The job: close the gear tray of a sweeping roller and steady the outer ends of two shafts. Datum is the roller's axis and the tray's back; places are (ahead, up).

The tray's rim is at height 11.3. It follows a band round circles of 14 mm radius at 0, 0 and at 38, 21.1; of 13.2 mm at 25.9, 16.2; and of 3.4 mm at 47, 26 and at −9, 14. The last two are bosses for 2.2 mm screws.

On the roller's axis turns a nylon pulley. Its face is at 10.8, and a 4 mm journal goes on to 13.1. Sweeping loads that journal with 3.5 N and a jam with 14 N, at up to 1,125 rpm. At 25.9, 16.2 a fixed 2 mm pin ends at height 13, and the gear on it has its face at 10.8. A wheel arm swings past, its flat side at height 15.4; three pin bosses stand out from it to 14.6, and three screw heads to 14.4. Dust and hair are everywhere. Yearly need: 100,000.

The journal can run straight in the cover, so a separate bush is saved. Its bore is 4.2 mm, and over 2.1 mm of contact 14 N makes 14/(4 × 2.1) = 1.7 MPa. At 1,125 rpm the journal slides at π × 4 × 1,125/60,000 = 0.24 m/s, and 1.7 × 0.24 = 0.4 MPa·m/s is some four times what dry nylon stands for long. So the bore bears a jam only briefly, and the motor must be cut off at once. Sweeping makes 3.5/(4 × 2.1) × 0.24 = 0.1 MPa·m/s, which is all that dry nylon stands for long, with nothing in hand. Wear of nylon on glass-filled nylon is the point to test; if the bore doesn't last, it needs a bush after all. I choose PA6 with 30% glass to keep the bore in place under the belt's pull.

The plate is 2 mm thick. Its rim, 1.2 mm wide, laps 1.5 mm over the tray and keeps dust off the belt. A journal's bore right through the plate would let dust into the bearing by a gap of 0.1 mm all round, so a cap closes it at height 13.4, 0.3 mm beyond the journal's end. The cap is 6 mm wide at its foot and rises to 14.1, which leaves 0.7 mm of plastic. One of the wheel arm's screws passes 4.7 mm from the journal's axis, with a head 4.2 mm wide. Over an upright cap it would have 0.3 mm, less than the sideways play of arm and roller head, 0.2 mm each. So the cap's edge slopes by 45° to a top 4.4 mm wide, and the head passes beside that by 4.7 − 2.1 − 2.2 = 0.4 mm. At the edge of the bore's end the slope thins the plastic to (2.9 − 2.1) × cos 45° = 0.57 mm. Round journal and pin, pads 0.3 mm high on the inside come within 0.2 mm of the turning faces and stop them from wandering.

The fixed pin ends in a blind hole. A small boss outside, up to height 14.2, leaves 1.1 mm of plastic over it. The screws' heads are sunk 0.8 mm and end at 14.3, so the wheel arm's flat side passes with 1.1 mm. The arm's own bosses and screw heads pass beside mine, and clear the plate, at 13.3, by 1.1 mm or more.

The model, in CadQuery:

```python
"""Roller drive cover. The origin is the brief's datum, but x runs backward: places ahead have a negative x."""

import math
import cadquery as cq

WALL = 2
DRAFT = 0.6
PLAY = 0.2
SMALL_HOLE = 2.5
SMALL_BOSS = 5
SMALL_RECESS = (4.8, 0.8)
PINION = (12, 0.5)
JACK_GEAR = (40, 0.5)
GEAR_PIN = 2
PIN_FLOOR = 1
SHORT_PIN = 12
BELT_LENGTH = 110
BELT_PITCH = 2
PULLEYS = (16, 32)
DRIVE_CASE_H = 11.3
DRIVE_CASE_SCREWS = [(-47, 26), (9, 14)]
IDLE_PIN = 4


def polar(r, angle, about=(0, 0)):
    return about[0] + r * math.cos(math.radians(angle)), about[1] + r * math.sin(math.radians(angle))


def bearing(a, b):
    return math.degrees(math.atan2(b[1] - a[1], b[0] - a[0]))


def centres(one, other):
    return (one[0] + other[0]) * one[1] / 2


PULLEY_R = [teeth * BELT_PITCH / 2 / math.pi for teeth in PULLEYS]
BELT_SLACK = BELT_LENGTH - math.pi * sum(PULLEY_R)
BELT_SPAN = (BELT_SLACK + math.sqrt(BELT_SLACK ** 2 - 8 * (PULLEY_R[1] - PULLEY_R[0]) ** 2)) / 4
JACK = polar(BELT_SPAN, 148)
ROLLER_MOTOR = polar(centres(PINION, JACK_GEAR), 158, JACK)
DRIVE_HULL = [(0, 0, 14), (*JACK, 13.2), (*ROLLER_MOTOR, 14), (*DRIVE_CASE_SCREWS[1], 3.4), (*DRIVE_CASE_SCREWS[0], 3.4)]


def level(z):
    return cq.Workplane("XY", origin=(0, 0, z))


def hull(z, circles, grow=0):
    """The outline, at height z, of a band drawn tight round circles (x, y, r)."""
    outer = [max(circles, key=lambda c: polar(1, a)[0] * c[0] + polar(1, a)[1] * c[1] + c[2]) for a in range(0, 360, 3)]
    ring = [c for k, c in enumerate(outer) if c != outer[k - 1]]
    leave = [bearing(a, b) - math.degrees(math.acos((a[2] - b[2]) / math.dist(a[:2], b[:2]))) for a, b in zip(ring, ring[1:] + ring[:1])]
    outline = level(z)
    for k, c in enumerate(ring):
        start, sweep = leave[k - 1], (leave[k] - leave[k - 1]) % 360
        first = polar(c[2] + grow, start, c)
        outline = outline.lineTo(*first) if k else outline.moveTo(*first)
        outline = outline.threePointArc(polar(c[2] + grow, start + sweep / 2, c), polar(c[2] + grow, start + sweep, c))
    return outline.close()


def gear_lid(circles, height, screws):
    """A cover whose rim laps over its case; the screws' heads are sunk, for wheel arm and roller head to pass each other."""
    top = height + WALL
    return (
        hull(top, circles, 1.2).extrude(-(WALL + 1.5), taper=DRAFT)
        .cut(hull(height - 1.5, circles).extrude(1.5, taper=DRAFT))
        .cut(level(height).pushPoints(screws).circle(SMALL_HOLE / 2).extrude(WALL))
        .cut(level(top).pushPoints(screws).circle(SMALL_RECESS[0] / 2).extrude(-SMALL_RECESS[1], taper=DRAFT))
    )


def make_roller_drive_cover():
    top = DRIVE_CASE_H + WALL
    boss_top = SHORT_PIN + 2 * PIN_FLOOR + PLAY
    cover = (
        gear_lid(DRIVE_HULL, DRIVE_CASE_H, DRIVE_CASE_SCREWS)
        .union(level(DRIVE_CASE_H).moveTo(*JACK).circle(SMALL_BOSS / 2).extrude(-0.3, taper=DRAFT))
        .union(level(DRIVE_CASE_H).circle(9 / 2).extrude(-0.3, taper=DRAFT))
        .union(level(top).moveTo(*JACK).circle(SMALL_BOSS / 2).extrude(boss_top - top, taper=DRAFT))
        .cut(level(10).moveTo(*JACK).circle((GEAR_PIN + 0.1) / 2).extrude(PIN_FLOOR + SHORT_PIN + 0.1 - 10))
    )
    # a cap keeps dust out of the journal's bore; its edge slopes, for a screw head of the wheel arm to pass
    return (
        cover
        .union(level(top).circle((IDLE_PIN + 2) / 2).extrude(0.8, taper=45))
        .cut(level(10).circle((IDLE_PIN + PLAY) / 2).extrude(top + 0.1 - 10))
    )


result = make_roller_drive_cover()
```
